- Lower half of a floor robot's gearbox; also the bearing of its swivelling wheel turret. Datum: turret axis, x rearward, z up from the sole.
- Sits on a well of 34.8 bore with its top at z 13. Screw bosses at y ±21.5 take 2.3 mm screws.
- Turret: 7 mm acetal neck up to z 17, above a collar at z 12. It pushes up with 100 N when someone leans on the robot.
- Gears start at z 17.3. One turns on the turret axis; three run on fixed 2 mm steel pins at (-10.9, -5.1), (-14.6, -16.5) and (11.3, 11.3).
- Motor: can 20.4 x 15.4 x 25 lying on its flat, axis along y at x -19.9, z 24, front face at y 4.5.
- A cover closes it at z 24 with four screws.
- A dust box wall stands at x 23.4.
- 200,000 a year.

The bearing, pins and motor must keep their places to each other, so one ABS moulding holds them all. A ring of R17.25 drops 1.3 mm into the well and centres it.

The turret's neck runs in a bush 5 mm long with 0.1 of play a side, and the bush's lower end takes the collar's thrust. The 100 N tries to lift the base off the well, 50 N to each screw. The floor is therefore 2.4 thick. The screws pass through ears 3.2 thick that fill corners between the walls, so each is held on more than one side. I estimate 20 MPa there, to be tested.

Pin bosses rise to z 17.1, just under the gears, and grip each pin over 3.2 mm in a 1.97 bore. A front wall and two ribs, cut to the can with 0.1 of play, cradle the motor. The side walls are 1.5 thick at the joint and end at x 22.3, clear of the dust box.

The part in build123d (millimetres):

```python
"""Gearbox base."""

from math import acos, atan2, cos, degrees, dist, hypot, radians, sin, tan
from build123d import *

RIB = 1.2
DRAFT = 1.0
FINE = 0.5
PILOT_D = 1.8
CLEAR_D = 2.7
BOSS_D = 4.8
KNURLED_D = 1.97  # a bore pressed on a knurl, whose rolled crests are 2.18 across and bite by 0.2; they are drawn flush
TURRET_X = -77
WELL_R = 17.5
BEAD_R = 19
WELL_TOP = 13
MOUNT_Y = 21.5
COLLAR_Z = 12
NECK_D = 7
MODULE = 0.5
WORM_D = 5
WORM_WHEEL_TEETH, PINION_TEETH, GEAR_TEETH = 26, 16, 32
GEAR_Z = 17.3
SPLIT = 24
BOX_FLOOR = 15.4
BOX_WALL = 1.5
EAR_TOP = 16.2
GEAR_PIN_Z = 13.9
GEARBOX = [(-30.6, -26, 3), (-5.2, -26, 3), (-5.2, -11.5, 3), (8, -11.5, 5), (20.6, 2, 5), (20.6, 20.6, 5),
           (6, 20.6, 3), (3, 15.5, 3), (-9.2, 15.5, 3), (-9.2, 29.7, 0.8), (-30.6, 29.7, 0.8)]
GEARBOX_LUGS = [(-34.8, -14, 0), (-34.8, 22, 0), (-5, 26.5, 180), (17.4, -7.6, 137)]  # x, y, way to the wall
GEARBOX_EARS = [[(-8.5, 16, 0), (4.5, 16, 0), (7.5, 21.5, 0), (3.5, 25, 2), (-8.5, 25, 0)],  # each fills a corner between the walls
                [(-4.5, -25.5, 0), (3.5, -25.5, 3), (8.5, -12, 0), (-4.5, -12, 0)]]
MOTOR_D = 20.4
MOTOR_FLAT = 15.4
MOTOR_L = 25
MOTOR_BOSS_D = 6.15
MOTOR_FACE_Y = 4.5
BRUSH_X = -66.5
BRUSH_Y = 74.5
UP = (0, 0, 1)
STANDING = (Align.CENTER, Align.CENTER, Align.MIN)
CUT = Mode.SUBTRACT


def polar(r, angle, about=(0, 0)):
    return about[0] + r * cos(radians(angle)), about[1] + r * sin(radians(angle))


def bearing(a, b):
    return degrees(atan2(b[1] - a[1], b[0] - a[0]))


def lean(height, angle=DRAFT):
    return height * tan(radians(angle))


PINION_AT = polar(MODULE * (PINION_TEETH + GEAR_TEETH) / 2, 205)
LEFT_AT = polar(MODULE * (PINION_TEETH + GEAR_TEETH) / 2, 252, PINION_AT)
BRUSH_AT = {side: (BRUSH_X - TURRET_X, side * BRUSH_Y) for side in (1, -1)}
BELT_SPAN, BRUSH_REACH, GEAR_SPAN = dist(LEFT_AT, BRUSH_AT[-1]), hypot(*BRUSH_AT[1]), MODULE * GEAR_TEETH
RIGHT_AT = polar(GEAR_SPAN, bearing((0, 0), BRUSH_AT[1]) - degrees(acos((GEAR_SPAN**2 + BRUSH_REACH**2 - BELT_SPAN**2) / (2 * GEAR_SPAN * BRUSH_REACH))))
WORM_X = PINION_AT[0] - (MODULE * WORM_WHEEL_TEETH + WORM_D) / 2


def profile(points, plane=Plane.XZ):
    """A closed outline through (u, v) or (u, v, corner radius)."""
    with BuildSketch() as sketch:
        Polygon(*[p[:2] for p in points], align=None)
        for p in points:
            if len(p) > 2 and p[2] > 0:
                fillet(sketch.vertices().sort_by_distance((*p[:2], 0))[0], p[2])
    return plane * sketch.sketch


def plan(corners, z=0, grow=0):
    """A level outline through counter-clockwise (x, y, radius) corners, moved outward by grow."""
    points = []
    for a, b, c in zip(corners[-1:] + corners[:-1], corners, corners[1:] + corners[:1]):
        come, go = radians(bearing(a, b)), radians(bearing(b, c))
        out = grow / (1 + cos(go - come))
        radius = b[2] and max(b[2] + (grow if sin(go - come) > 0 else -grow), 0.3)
        points.append((b[0] + out * (sin(come) + sin(go)), b[1] - out * (cos(come) + cos(go)), radius))
    return profile(points, Plane.XY.offset(z))


def rect(x, y, length, width, r=0):
    return [(x + i * length / 2, y + j * width / 2, r) for i, j in ((-1, -1), (1, -1), (1, 1), (-1, 1))]


def prism(corners, z0, z1, draft=DRAFT, grow=0, mode=Mode.ADD):
    """The outline at z0, carried to z1 and narrowing by the draft on the way."""
    return loft([plan(corners, z0, grow), plan(corners, z1, grow - lean(abs(z1 - z0), draft))], ruled=True, mode=mode)


def post(d, z0, z1, draft=FINE, mode=Mode.ADD):
    """A round boss or cored hole of diameter d at z0, narrowing toward z1."""
    radii = [d / 2, d / 2 - lean(abs(z1 - z0), draft)][::1 if z1 > z0 else -1]
    with Locations((0, 0, min(z0, z1))):
        if draft:
            return Cone(*radii, abs(z1 - z0), align=STANDING, mode=mode)
        return Cylinder(d / 2, abs(z1 - z0), align=STANDING, mode=mode)


def spin(points, at=(0, 0), mode=Mode.ADD):
    """An (r, z) profile revolved about the upright axis through at."""
    return revolve(Pos(*at) * profile(points), Axis((*at, 0), UP), mode=mode)


def placed(corners, x, y, angle):
    return [(*polar(hypot(u, v), angle + bearing((0, 0), (u, v)), (x, y)), r) for u, v, r in corners]


def lug(x, y, angle, reach, width=BOSS_D + 0.4):
    """An ear round a screw at x, y that runs toward its wall."""
    half = width / 2
    return placed([(-half, -half, half - 0.3), (reach, -half, 0), (reach, half, 0), (-half, half, half - 0.3)], x, y, angle)


def motor_plan(grow=0):
    with BuildSketch() as sketch:
        Circle(MOTOR_D / 2 + grow)
        Rectangle(2 * MOTOR_D, MOTOR_FLAT + 2 * grow, mode=Mode.INTERSECT)
    return sketch.sketch


TERMINAL_NOTCH = rect(WORM_X, MOTOR_FACE_Y + MOTOR_L + 1, 18, 4)


def motor_place():
    """The drive motor lies crosswise with its shaft toward the left."""
    return Plane((WORM_X, MOTOR_FACE_Y, SPLIT), x_dir=(1, 0, 0), z_dir=(0, -1, 0)).location


def motor_room():
    with BuildPart() as room:
        extrude(motor_plan(0.1), -MOTOR_L)
        post(MOTOR_BOSS_D + 0.1, -MOTOR_L - 4, 3, 0)
    return motor_place() * room.part


def motor_ribs(z0, z1, cradle):
    """The wall in front of the motor, and two ribs that cradle its can."""
    width = MOTOR_D + 2.6
    prism(rect(WORM_X, MOTOR_FACE_Y - 0.8, width, RIB), z1, z0, -FINE)
    for y in (MOTOR_FACE_Y + 5, MOTOR_FACE_Y + MOTOR_L - 6):
        prism(rect(WORM_X, y, width - 0.8, RIB), z0, cradle, FINE)


seat = GEAR_Z - 0.2
with BuildPart() as base:
    prism(GEARBOX, WELL_TOP, SPLIT, grow=BOX_WALL + lean(SPLIT - WELL_TOP))
    post(2 * BEAD_R, WELL_TOP, BOX_FLOOR, 0)
    for ear in GEARBOX_EARS:
        prism(ear, WELL_TOP, EAR_TOP)
    for x, y, way in GEARBOX_LUGS:
        prism(lug(x, y, way, 3.6), WELL_TOP, SPLIT, grow=lean(SPLIT - WELL_TOP))
    prism(GEARBOX, SPLIT, BOX_FLOOR, mode=CUT)
    motor_ribs(BOX_FLOOR - 1, SPLIT, SPLIT - 4)
    prism(TERMINAL_NOTCH, SPLIT - 1.5, SPLIT, 0, mode=CUT)
    add(motor_room(), mode=CUT)

    # Spigot for the well, bush of the turret's neck, and bosses of the gear pins
    spigot = WELL_R - 0.25
    spin([(spigot - RIB, WELL_TOP), (spigot - RIB, COLLAR_Z - 0.3), (spigot - 0.3, COLLAR_Z - 0.3), (spigot, COLLAR_Z), (spigot, WELL_TOP)])
    post(NECK_D + 3.2, COLLAR_Z + 0.05, BOX_FLOOR, 0)
    post(NECK_D + 3.2, BOX_FLOOR, seat, DRAFT)
    bush = NECK_D / 2 + 0.1
    spin([(0, COLLAR_Z), (bush + 0.35, COLLAR_Z), (bush, COLLAR_Z + 0.35), (bush - 0.05, seat), (0, seat)], mode=CUT)
    with Locations(PINION_AT, LEFT_AT, RIGHT_AT):
        post(BOSS_D, BOX_FLOOR, seat, 0)
        post(KNURLED_D, GEAR_PIN_Z, seat, 0, CUT)
    with Locations((0, MOUNT_Y), (0, -MOUNT_Y)):
        post(CLEAR_D, WELL_TOP, EAR_TOP, 0, CUT)
    with Locations(*[p[:2] for p in GEARBOX_LUGS]):
        post(PILOT_D + 0.06, SPLIT, BOX_FLOOR, mode=CUT)

result = base.part
```
